This board is the turntable's chassis. With a 0.5 mm facing on its top and four edges it measures 420 x 336 x 22 mm. Positions run from its centre, x right, y back.

- Platter bearing at (-46, 1): 12 mm threaded sleeve reaching 28 mm below the top; washer, nut and cap need 14 mm of that.
- Motor at (-128.7, 83.7): 32 mm can on a 59 mm plate, whose mounts stand 6.8 mm below the top at 23.5 mm radius, 75°/195°/315°.
- Knob bezels, 27.7 mm, at (176, -78) and (176, -23.5).
- Arm axis at (141.5, 85): screws at 35 mm radius, 90°/210°/330°, wires down the centre, works hanging 9.4 mm deep, reaching 14 mm left, 37 right, 33 forward, 14 back.
- Feet at (±181, ±125).
- Hinge screws in the rear edge, x = ±120.5 and ±156.5.

A housing and a circuit board screw on below: the housing at (±70, -106), (±190, 15), (±135, 152) and (-35, 152), the circuit board at (127, -89), (127, -13), (152, -89), (152, -13) and (187, -51). 20,000 a year.

The board must stay flat, take screws anywhere and carry a thin facing, so I choose MDF, routed from panel and trued to 419 x 335 x 21.5 mm.

The bearing settles the section at the platter. Its hardware needs 14 mm of the 28 mm sleeve, so a 32 mm recess, 8 mm deep from below, leaves 14 mm to clamp. The motor passes through a 35 mm hole, 1.5 mm clear all round, and its plate lies in a 61 mm recess.

The arm's works need an odd-shaped pocket. Its floor is 12 mm below the finished top, which clears them by 2.6 mm and leaves 10 mm of board. Its corners have 4 mm radius, so an 8 mm cutter can make them. A 12 mm hole takes the wires down.

Screws that bite in the board get pilot holes: 2.2 mm for the small ones, 3 mm for the feet. Those for the hinges sit 10.5 mm above the underside, close to mid-thickness, where the edge is least likely to split.

The model, in FreeCAD:

```python
"""Plinth. The MDF core, under the veneer."""

from math import cos, radians, sin

import FreeCAD as App
import Part
from FreeCAD import Vector

WIDTH, DEPTH, THICK = 420, 336, 22
VENEER = 0.5
CORE = WIDTH - 2 * VENEER, DEPTH - 2 * VENEER, THICK - VENEER
UNDER = 28  # floor to the underside of the plinth
DECK = UNDER + THICK
FEET = [(x, y) for x in (-181, 181) for y in (-125, 125)]
PILOT, PILOT_DEPTH, FOOT_PILOT, CLEAR = 2.2, 14, 3, 3.4  # for 2.9 and 4.2 tapping screws
HOUSING_SCREWS = [(s * x, y) for s in (-1, 1) for x, y in ((70, -106), (190, 15), (135, 152))] + [(-35, 152)]
SPEED_AT = (157, -51)
SPEED_HOLES = [(-30, -38), (-30, 38), (30, 0), (-5, -38), (-5, 38)]
SPINDLE_AT = (-46, 1)
BEARING_HOLE = 12.2
NUT_RECESS = (32, 8)
MOTOR_WAY = 135
MOTOR_REACH = 117
GROMMET_R = 23.5
MOTOR_RECESS = (61, 6.8)
MOTOR_HOLE = 35
GROMMET_PILOT = 18
KNOBS = [(176, -78), (176, -23.5)]
BEZEL_HOLE = 28
ARM_AT = (141.5, 85)
BASE_SCREWS_R = 35
BASE_SCREWS_WAY = (90, 210, 330)
ARM_POCKET = [(-17, -34), (24, -34), (24, -8), (40, -8), (40, 12), (17, 18), (-17, 18)]
ARM_POCKET_H, ARM_POCKET_R, WIRE_HOLE, BASE_SCREW_SEAT = 12, 4, 12, (8, 3.5)
HINGE_X = (-138.5, 138.5)
HINGE_Z = DECK + 2
HINGE_SCREWS = (-18, 18)
HINGE_SCREW_Z = -13.5


def polar(r, angle, at=(0, 0)):
    return at[0] + r * cos(radians(angle)), at[1] + r * sin(radians(angle))


def discs(places, d, z, h):
    return Part.makeCompound([Part.makeCylinder(d / 2, h, Vector(x, y, z)) for x, y in places])


def drilled(places, d, z0, z1):
    """Drilled holes from z0 to z1, with the drill's point beyond."""
    way = Vector(0, 0, 1 if z1 > z0 else -1)
    bit = Part.makeCylinder(d / 2, abs(z1 - z0), Vector(0, 0, z0), way)
    bit = bit.fuse(Part.makeCone(d / 2, 0, 0.3 * d, Vector(0, 0, z1), way))
    return Part.makeCompound([bit.translated(Vector(x, y, 0)) for x, y in places])


MOTOR_AT = polar(MOTOR_REACH, MOTOR_WAY, SPINDLE_AT)
GROMMETS = [polar(GROMMET_R, MOTOR_WAY + 60 + 120 * k) for k in range(3)]
BASE_SCREWS = [polar(BASE_SCREWS_R, a) for a in BASE_SCREWS_WAY]
HINGE_PILOTS = [(x + dx, HINGE_Z + HINGE_SCREW_Z - UNDER) for x in HINGE_X for dx in HINGE_SCREWS]


def moved(points, by):
    return [(x + by[0], y + by[1]) for x, y in points]


plinth = Part.makeBox(*CORE, Vector(-CORE[0] / 2, -CORE[1] / 2, 0))
for d, places in (
    (BEARING_HOLE, [SPINDLE_AT]),
    (MOTOR_HOLE, [MOTOR_AT]),
    (BEZEL_HOLE, KNOBS),
    (WIRE_HOLE, [ARM_AT]),
    (CLEAR, moved(BASE_SCREWS, ARM_AT)),
):
    plinth = plinth.cut(discs(places, d, 0, THICK))

# Recesses in the top
outline = [Vector(x, y, THICK - ARM_POCKET_H) for x, y in moved(ARM_POCKET, ARM_AT)]
pocket = Part.Face(Part.makePolygon(outline + outline[:1])).extrude(Vector(0, 0, ARM_POCKET_H))
corners = [e for e in pocket.Edges if abs(e.Vertexes[0].Z - e.Vertexes[-1].Z) > 1]
plinth = plinth.cut(pocket.makeFillet(ARM_POCKET_R, corners))
plinth = plinth.cut(discs([MOTOR_AT], MOTOR_RECESS[0], THICK - MOTOR_RECESS[1], MOTOR_RECESS[1]))
plinth = plinth.cut(drilled(moved(GROMMETS, MOTOR_AT), PILOT, THICK, THICK - GROMMET_PILOT))

# Recesses and pilots in the underside
plinth = plinth.cut(discs([SPINDLE_AT], NUT_RECESS[0], 0, NUT_RECESS[1]))
plinth = plinth.cut(discs(moved(BASE_SCREWS, ARM_AT), BASE_SCREW_SEAT[0], 0, BASE_SCREW_SEAT[1]))
plinth = plinth.cut(drilled(HOUSING_SCREWS + moved(SPEED_HOLES, SPEED_AT), PILOT, 0, PILOT_DEPTH))
plinth = plinth.cut(drilled(FEET, FOOT_PILOT, 0, PILOT_DEPTH))

# Hinge pilots in the back edge
hinges = drilled(HINGE_PILOTS, PILOT, 0, PILOT_DEPTH)
hinges.Placement = App.Placement(Vector(0, DEPTH / 2, 0), App.Rotation(Vector(1, 0, 0), 90))
plinth = plinth.cut(hinges)

result = plinth
Part.show(result)
```
